Upper cover of a palm-sized quadcopter; 60,000 a year. In mm: x, y from the motors' centre, nose toward -y; z from the ground.

- Continues the frame's outline (36.6 wide, y -34 to 41) above z 25.3, and closes its open nose (|x| < 14); there it also laps over the set-back nose wall of the belly cover, which lies below z 12, down to z 8. Rotors pass above z 31.5.
- Frame's inner sides: x ±17.2.
- Screws, 1.4 thread, from floor z 13 to 17 at (±12, -27.8) and (±15.55, 28.5).
- Presses two board pads (tops z 28.1) by 0.4 at (±12.6, 20.5).
- Camera panel: 22 x 14, corners 3.2, centre z 17.9.
- Button: 11.2 across, y 11.8; flange 13.4, top z 29.2; tab 1.6 wide, reaching 8 rearward.
- Light bars: 1.4 wide, 9.5/8/6.5/5.5 long, from y 1.6 every 5.7 forward; back seat z 29.1.
- Foam: 6 x 6 at (-6.5, 20), top z 28.8.
- Battery enters from the tail below z 24 (24.7 where |x| < 11.4); thumb pad 8 wide from y 33.4; hooks at |x| 6 to 8, y 39, reach z 26.1.

The cover has many small interfaces and must stay light, so I mould it in ABS with walls of about 1 mm and form every seat in the same shot. The roof is crowned, which stiffens it and lowers it from z 30.8 in the middle to 29.4 near the flanks, where the rotors pass.

The shell comes down over the nose in one piece, so no seam crosses the camera panel. A slide forms that window, with 0.2 mm round the panel.

Four tapered bosses, about 2.9 mm across, run from the roof to the frame's floor. Their 1.1 mm pilot holes are 7 mm deep and take 4 mm of thread. Four lips hang 1.2 mm below the seam and locate the shell inside the frame. Above the seam, down to z 25.3, each lip and each rear boss is filled out to the side wall over its full width. Left free, it would stand off the wall by a slit about 0.5 mm deep and only 0.06 mm wide at a lip or 0.03 mm at a boss; no mould steel can be that thin.

Two ribs press the board's pads. Two more, at x ±12.4, have ramps at the tail that guide the battery in. The tail wall stays whole on both sides of the thumb notch, so the hooks catch behind it, and a finger scallop round the notch lets the thumb push the pad down.

CAD program (CadQuery, mm):

```python
"""Top shell."""

import math
import cadquery as cq

DRAFT = 0.6
LEAN = math.tan(math.radians(DRAFT))
WALL, THIN, RIB_T = 1.0, 0.95, 1.2
SLIP = 0.1  # play between mouldings that don't move
HALF_W, CREASE_X, NOSE_Y, TAIL_Y, TOP_Z, CROWN = 18.3, 14.5, -34, 41, 30.8, 1.4
BELLY_Z, BELLY_CROWN, CHIN_Z, BELLY_RAMP = 5.0, 0.8, 8.2, 14.5
OUTLINES = [  # x, nose, tail, top, belly, chin, nose radius, tail radius, droop of the top's ends
    (0, NOSE_Y, TAIL_Y, TOP_Z, BELLY_Z, CHIN_Z, 4.8, 1.6, 0.4),
    (CREASE_X, NOSE_Y + CROWN, TAIL_Y - CROWN, TOP_Z - CROWN, BELLY_Z + BELLY_CROWN, CHIN_Z + CROWN, 4.2, 1.6, 0.4),
    (16.8, -30.1, 37.4, 28.0, 8.4, 10.9, 3.0, 1.6, 0.3),
    (HALF_W, -27.2, 34.6, 26.0, 11.2, 11.5, 1.5, 1.5, 0.1),
]
INWARD = [(0, 1), (0.4, 1), (0.8, 0.7), (1, 0.3)]  # a wall's share across and round each outline
FLOOR_Z, SEAM_Z = 12, 25.3  # the frame lies between belly cover and top shell
DECK_Z = FLOOR_Z + WALL
APRON_X, APRON_BACK = 14.05, -29
TUB_X = 17.05
ROOF_Z = 24.2
ROOF_RIB_X, ROOF_RIB_Y, ROOF_RAMP = 12.4, 25, (36.5, 39.2)
PANEL_W, PANEL_H, PANEL_R, PANEL_Z, PANEL_GAP = 22, 14, 3.2, 17.9, 0.2
BUTTON_Y = 11.8
BUTTON_D = 11.2
BUTTON_GAP = 0.2
HALO_D = 13.6
HALO_DEPTH = 0.15
FLANGE_TOP = 29.2
FLANGE_D = 13.4
BUTTON_PLAY = 0.2
TAB_W = 1.6
TAB_R = 8.0
SEAT_Z = FLANGE_TOP + BUTTON_PLAY
BARS = (9.5, 8.0, 6.5, 5.5)
BAR_Y = 1.6
BAR_PITCH = 5.7
BAR_W = 1.4
BAR_YS = [BAR_Y - k * BAR_PITCH for k in range(len(BARS))]
SPINE_OF_GUIDE = 3.0
GUIDE_SEAT_Z = 29.1
SCALLOP_Y, SCALLOP_Z, SCALLOP_R, SCALLOP_ARC = 35.3, 29.2, 6, 45
PAD_W = 8.0
PAD_Y = 33.4
PILOT_D = 1.1
BOSS_D = 2.9
BODY_SCREWS = [(s * x, y) for x, y in ((12, -27.8), (15.55, 28.5)) for s in (-1, 1)]
BODY_PILOT_L = 7
BOARD_T = 0.8
FLIGHT_Z = SEAM_Z
BOARD_PAD, BOARD_PAD_SQUEEZE, BOARD_PADS = (3, 4, 2), 0.4, [(-12.6, 20.5), (12.6, 20.5)]
SHELL_LIP_YS, SHELL_LIP_L, SHELL_LIP_H = (-19.5, 20.5), 3.6, 1.2
BAROMETER, BARO_FOAM, BARO_SEAT_Z = (-6.5, 20), (6, 6, 2.5), 28.8
FLIGHT_TOP = FLIGHT_Z + BOARD_T


def side_outline(x, nose, tail, top, belly, chin, front_r, rear_r, droop):
    """The body seen from the side at x, as the poles of eight curves. Nose, tail and flank lean in by the draft."""
    rise = lambda z: (z - FLOOR_Z) * LEAN
    at = lambda y, z: cq.Vector(x - math.copysign(x != 0, x) * rise(z), y, z)
    front, rear = lambda z: at(nose + rise(z), z), lambda z: at(tail - rise(z), z)
    brow, rump, peak = at(nose + 1.3 * front_r, top - droop), at(tail - 1.3 * rear_r, top - droop), at((nose + tail) / 2, top + droop)
    low_front, low_rear = top - droop - front_r, top - droop - rear_r
    keel_front, keel_rear = at(nose + BELLY_RAMP, belly), at(tail - BELLY_RAMP, belly)
    return [
        (front(chin), front(low_front)),
        (front(low_front), front(low_front + 0.55 * front_r), brow + (brow - peak).normalized() * (0.7 * front_r), brow),
        (brow, peak, rump),
        (rump, rump + (rump - peak).normalized() * (0.7 * rear_r), rear(low_rear + 0.55 * rear_r), rear(low_rear)),
        (rear(low_rear), rear(chin)),
        (rear(chin), at(tail - 0.6 * BELLY_RAMP, belly), keel_rear),
        (keel_rear, keel_front),
        (keel_front, at(nose + 0.6 * BELLY_RAMP, belly), front(chin)),
    ]


def band(first, middle, last, steps=6):
    """A smooth loft through three outlines, with parabolas from the first to the last."""
    sections = []
    for k in range(steps + 1):
        u = k / steps
        before, between, after = (1 - u) * (1 - 2 * u), 4 * u * (1 - u), u * (2 * u - 1)
        curves = [
            cq.Edge.makeBezier([p * before + q * between + r * after for p, q, r in zip(a, b, c)])
            for a, b, c in zip(first, middle, last)
        ]
        sections.append(cq.Wire.assembleEdges(curves))
    return cq.Solid.makeLoft(sections)


def skin(wall=0.0):
    """The crowned middle band and its two bevels. With a wall: the room inside, open below."""
    def outline(k, side):
        x, nose, tail, top, belly, chin, front_r, rear_r, droop = OUTLINES[k]
        across, inset = (wall * share for share in INWARD[k])
        top, belly, chin = top - inset, belly + inset, chin + inset
        if wall:
            belly, chin = belly - 12, chin - 12
        return side_outline(side * (x - across), nose + inset, tail - inset, top, belly, chin, front_r - inset * 0.9, rear_r - inset * 0.9, droop)

    crown = band(outline(1, -1), outline(0, 1), outline(1, 1))
    bevels = [band(*(outline(k, side) for k in (1, 2, 3))) for side in (-1, 1)]
    return crown.fuse(*bevels).copy()


def both_sides(points):
    return [*points, *((-x, y) for x, y in reversed(points))]


def scallop(grow):
    """The finger's dish round the battery's thumb pad: a spindle across the body."""
    reach = CREASE_X - 2
    end_r = math.sqrt((SCALLOP_ARC + grow) ** 2 - reach**2) - (SCALLOP_ARC - SCALLOP_R)
    return (
        cq.Workplane("XZ", origin=(0, SCALLOP_Y, SCALLOP_Z + SCALLOP_R))
        .moveTo(-reach, 0)
        .lineTo(-reach, end_r)
        .threePointArc((0, SCALLOP_R + grow), (reach, end_r))
        .lineTo(reach, 0)
        .close()
        .revolve(360, (0, 0, 0), (1, 0, 0))
    )


def blocks(points, z, width, length, height):
    """Upright blocks that start at z."""
    return cq.Workplane(origin=(0, 0, z)).pushPoints(points).rect(width, length).extrude(height)


def screw_cones(bottom_r, top_r, height):
    """A cone on the deck at each body screw."""
    return cq.Compound.makeCompound(
        [cq.Solid.makeCone(bottom_r, top_r, height, cq.Vector(x, y, DECK_Z)) for x, y in BODY_SCREWS]
    )


body, room, within = skin(), skin(WALL), skin(WALL / 2)
dent, bulge = scallop(0), scallop(WALL)

# Roof ribs: they guide the battery in from the tail
rib_h = TOP_Z - ROOF_Z
rib_side = [
    (ROOF_RIB_Y, ROOF_Z),
    (ROOF_RAMP[0], ROOF_Z),
    (ROOF_RAMP[1], SEAM_Z),
    (TAIL_Y, SEAM_Z),
    (TAIL_Y, TOP_Z),
    (ROOF_RIB_Y - rib_h * LEAN, TOP_Z),
]
rib_section = both_sides([(THIN / 2, 0), (THIN / 2 + rib_h * LEAN, rib_h)])
roof_rib = (
    cq.Workplane("YZ")
    .polyline(rib_side)
    .close()
    .extrude(HALF_W, both=True)
    .intersect(cq.Workplane("XZ", origin=(ROOF_RIB_X, 0, ROOF_Z)).polyline(rib_section).close().extrude(-TAIL_Y - 1))
)

# Screw bosses, the lips that locate the shell, and the ribs that press on the board's pads
inside = cq.Workplane(obj=screw_cones(BOSS_D / 2, BOSS_D / 2 + (TOP_Z - DECK_Z) * LEAN, TOP_Z - DECK_Z))
lips = [(side * (TUB_X + SLIP / 2 - WALL / 2), y) for side in (-1, 1) for y in SHELL_LIP_YS]
inside = inside.union(blocks(lips, SEAM_Z - SHELL_LIP_H, WALL, SHELL_LIP_L, 5))
# Above the seam, lips and rear bosses are filled out to the side wall; the slits between would be too thin for mould steel
inside = inside.union(blocks([(side * TUB_X, y) for side in (-1, 1) for y in SHELL_LIP_YS], SEAM_Z, WALL, SHELL_LIP_L, 3))
inside = inside.union(blocks([(x + math.copysign(WALL, x), y) for x, y in BODY_SCREWS[2:]], SEAM_Z, 2 * WALL, BOSS_D, 3))
inside = inside.union(blocks(BOARD_PADS, FLIGHT_TOP + BOARD_PAD[2] - BOARD_PAD_SQUEEZE, RIB_T, BOARD_PAD[1], 3))
inside = inside.union(roof_rib).union(roof_rib.mirror("YZ"))
# Seats of the button, the light guide and the barometer's foam
inside = inside.union(cq.Workplane(origin=(0, BUTTON_Y, SEAT_Z)).circle(FLANGE_D / 2 + 0.4).extrude(2))
guide_l = BAR_YS[0] - BAR_YS[-1] + 2.3 * BAR_W
inside = inside.union(blocks([(0, BAR_YS[-1] - BAR_W + guide_l / 2)], GUIDE_SEAT_Z, SPINE_OF_GUIDE, guide_l, 2))
inside = inside.union(
    cq.Workplane(origin=(0, BUTTON_Y + TAB_R - 0.3, FLANGE_TOP - WALL))
    .rarray(TAB_W + 2 * BUTTON_GAP + THIN, 1, 2, 1)
    .rect(THIN, 1.6)
    .extrude(3)
)
inside = inside.union(
    cq.Workplane(origin=(*BAROMETER, BARO_SEAT_Z))
    .rect(BARO_FOAM[0] - 1, BARO_FOAM[1] - 1)
    .rect(BARO_FOAM[0] - 1 - 2 * WALL, BARO_FOAM[1] - 1 - 2 * WALL)
    .extrude(2)
)
inside = inside.union(bulge).intersect(cq.Workplane(obj=within))

apron = both_sides([(APRON_X + (z - DECK_Z) * LEAN, z) for z in (0, SEAM_Z)])
zone = blocks([(0, 0)], SEAM_Z, 100, 100, 20).union(
    cq.Workplane("XZ", origin=(0, APRON_BACK, 0)).polyline(apron).close().extrude(10)
)

shell = cq.Workplane(obj=body).intersect(zone).cut(cq.Workplane(obj=room)).union(inside).cut(dent)
# Window of the nose panel
shell = shell.cut(
    cq.Workplane("XZ", origin=(0, NOSE_Y + 2.6, PANEL_Z))
    .rect(PANEL_W + 2 * PANEL_GAP, PANEL_H + 2 * PANEL_GAP)
    .extrude(5)
    .edges("|Y")
    .fillet(PANEL_R + PANEL_GAP)
)
# Button, light bars and the notch of the battery's thumb pad
shell = shell.cut(cq.Workplane(origin=(0, BUTTON_Y, SEAM_Z - 1)).circle(BUTTON_D / 2 + BUTTON_GAP).extrude(10))
for length, y in zip(BARS, BAR_YS):
    shell = shell.cut(cq.Workplane(origin=(0, y, SEAM_Z - 1)).slot2D(length + 2 * SLIP, BAR_W + 2 * SLIP).extrude(10))
shell = shell.cut(blocks([(0, PAD_Y - 0.4 + 12 / 2)], SEAM_Z - 1, PAD_W + 0.7, 12, 10).edges("|Z").fillet(1.3))
shell = shell.cut(
    cq.Workplane(obj=cq.Solid.makeCone(HALO_D / 2 - 0.5, HALO_D / 2 + 0.7, 0.8, cq.Vector(0, BUTTON_Y, TOP_Z - HALO_DEPTH - 0.3)))
)
shell = shell.cut(cq.Workplane(obj=screw_cones(PILOT_D / 2, PILOT_D / 2 - BODY_PILOT_L * LEAN, BODY_PILOT_L)))

result = shell
```
